Pairs of this part grip 14 mm aluminium tubes between two flat plates 20 mm apart, in the bracket that joins a drone's spray boom to its landing gear. With the tube's axis as datum, the plates lie 10 mm above and below, and M3 bolts pass 10.5 mm to either side. Along the tube there is room for 12 mm. A pair has to stand 220 N across the tube and help to hold 40 N along it. The tubes must not be scratched or dented. Farm chemicals, sun and rinse water reach it. At 16 in each machine, 2,400 are needed a year.

At 2,400 a year of one shape, a mould pays if it only opens and shuts. So I make a half clamp: the tube's groove, the bolt holes and the outside all draw in one direction, with 1.5° of draft outside. Glass-filled nylon is stiff enough to press on the tube and too soft to mark it.

Each half is 10 mm wide and stops 0.3 mm short of the tube's middle. The 0.6 mm gap between two halves lets the bolts squeeze the tube before the halves can meet.

The back is flat at 10 mm, against the plate, and leaves 3 mm of wall over the tube. Round ears of 4 mm radius surround the bolts. The thinnest wall, about 1.7 mm, lies between bolt hole and groove. The plates take the bolt heads' pressure, so no washer seat is needed.

The model, in FreeCAD:

```python
"""Tube clamp."""

import math
import FreeCAD as App
import Part
from FreeCAD import Vector

CLEAR = {3: 3.4, 4: 4.5, 6: 6.4}
DRAFT = 1.5
BOOM_D = 14
CLAMP_H, CLAMP_W, CLAMP_BOLT = 10, 10, 10.5
HALF_GAP = 0.3  # each half of a clamp stands back from the middle, so that the bolts squeeze the tube
Y = Vector(0, 1, 0)
Z = Vector(0, 0, 1)
SIDES = (-1, 1)


def rod(d, at, along, length):
    return Part.makeCylinder(d / 2, length, Vector(*at), along)


def clamp_outside():
    inset = CLAMP_H * math.tan(math.radians(DRAFT))
    x, y = 2 * CLAMP_H, CLAMP_W / 2
    profile = Part.makePolygon([
        Vector(-x, -y, 0),
        Vector(-x, y, 0),
        Vector(-x, y - inset, CLAMP_H),
        Vector(-x, -y + inset, CLAMP_H),
        Vector(-x, -y, 0),
    ])
    outside = Part.Face(profile).extrude(Vector(2 * x, 0, 0))
    outside = outside.common(rod(2 * CLAMP_H + 1, (0, -CLAMP_W, 0), Y, 2 * CLAMP_W))
    bosses = [Part.makeCone(4, 4 - inset, CLAMP_H, Vector(s * CLAMP_BOLT, 0, 0)) for s in SIDES]
    outside = outside.multiFuse(bosses).removeSplitter()
    below = Part.makeBox(4 * CLAMP_H, 2 * CLAMP_W, CLAMP_H, Vector(-2 * CLAMP_H, -CLAMP_W, HALF_GAP - CLAMP_H))
    return outside.cut(below)


def cored_hole(at, along, height):
    r = CLEAR[3] / 2
    return Part.makeCone(r, r + height * math.tan(math.radians(DRAFT / 2)), height, at, along)


outside = clamp_outside()
half = outside.cut(rod(BOOM_D, (0, -CLAMP_W, 0), Y, 2 * CLAMP_W))
for s in SIDES:
    half = half.cut(cored_hole(Vector(s * CLAMP_BOLT, 0, CLAMP_H), -Z, CLAMP_H))

result = half.removeSplitter()
Part.show(result)
```
